Each end of a pull handle needs a fixed hinge point on the front panel of a power unit. One design should serve both ends.

Measure from the panel's vertical centre line and its front face. The handle's arm has its outer face 19 mm from the centre line, and its hinge axis is 6 mm ahead of the panel. The hinge is a rivet with a 3 mm shoulder and a 5 mm head, 0.6 mm high, on the side away from the arm. The panel offers one 3 mm rivet hole, 25 mm from the centre line and level with the hinge; that rivet's head is 5.8 mm wide. At the panel a latch leaf comes as near as 28.3 mm to the centre line, so stay inside that. The technician's 150 N pull puts 75 N straight forward on each hinge. We need 200,000 a year, for dry indoor use.

An L of 1.5 mm DC01 steel, 9 mm high, is enough: one leg beside the handle's arm, one foot on the panel. Being symmetrical about its middle height, it turns over to fit the other end. It is blanked, bent on a multi-slide with a 1 mm inside radius, and zinc plated.

The foot points outward and ends 28.2 mm from the centre line. Its flat starts 21.5 mm out, so the 5.8 mm rivet head sits clear of the bend. The hinge rivet's head clears the bend by 1 mm. Both holes are 3.1 mm, and the leg's end is round about the hinge.

The pull acts 5.25 mm inboard of the panel rivet: 75 x 5.25 = 394 N mm. On the steel left beside the hole, 2.2 mm³, that is about 180 MPa if the rivet's head gives no support. This is near soft steel's yield, so a pull test decides.

The model, in FreeCAD:

```python
"""Handle bracket."""

import math

import FreeCAD as App
import Part
from FreeCAD import Vector

R = 1
RIVET_PLAY = 0.1

HANDLE_T = 1.5
PIVOT_Y = -6
PIN_D = 3
BAIL_W = 38
BRACKET_H, BRACKET_END, BRACKET_RIVET_X = 9, 28.2, 25

x = BAIL_W / 2
bend = R + HANDLE_T

# Folded sheet
z = -BRACKET_H / 2
c = math.sqrt(0.5)
p1 = Vector(x, PIVOT_Y, z)
p2 = Vector(x, -bend, z)
p3 = Vector(x + bend, 0, z)
p4 = Vector(BRACKET_END, 0, z)
p5 = Vector(BRACKET_END, -HANDLE_T, z)
p6 = Vector(x + bend, -HANDLE_T, z)
p7 = Vector(x + HANDLE_T, -bend, z)
p8 = Vector(x + HANDLE_T, PIVOT_Y, z)
outer_mid = Vector(x + bend - bend * c, -bend + bend * c, z)
inner_mid = Vector(x + bend - R * c, -bend + R * c, z)
profile = Part.Wire([
    Part.LineSegment(p1, p2).toShape(),
    Part.Arc(p2, outer_mid, p3).toShape(),
    Part.LineSegment(p3, p4).toShape(),
    Part.LineSegment(p4, p5).toShape(),
    Part.LineSegment(p5, p6).toShape(),
    Part.Arc(p6, inner_mid, p7).toShape(),
    Part.LineSegment(p7, p8).toShape(),
    Part.LineSegment(p8, p1).toShape(),
])
bracket = Part.Face(profile).extrude(Vector(0, 0, BRACKET_H))
corners = [
    e for e in bracket.Edges
    if all(abs(v.X - BRACKET_END) < 1e-6 for v in e.Vertexes)
    and abs(e.Length - HANDLE_T) < 1e-6
]
bracket = bracket.makeFillet(1, corners)

# Round end with the pivot hole
top = Vector(x, PIVOT_Y, BRACKET_H / 2)
tip = Vector(x, PIVOT_Y - BRACKET_H / 2, 0)
bottom = Vector(x, PIVOT_Y, -BRACKET_H / 2)
round_end = Part.Wire([
    Part.Arc(top, tip, bottom).toShape(),
    Part.LineSegment(bottom, top).toShape(),
])
bracket = bracket.fuse(Part.Face(round_end).extrude(Vector(HANDLE_T, 0, 0)))
bracket = bracket.removeSplitter()
bracket = bracket.cut(
    Part.makeCylinder((PIN_D + RIVET_PLAY) / 2, HANDLE_T,
                      Vector(x, PIVOT_Y, 0), Vector(1, 0, 0))
)

# Rivet hole
bracket = bracket.cut(
    Part.makeCylinder((PIN_D + RIVET_PLAY) / 2, HANDLE_T,
                      Vector(BRACKET_RIVET_X, 0, 0), Vector(0, -1, 0))
)

result = bracket
Part.show(result)
```
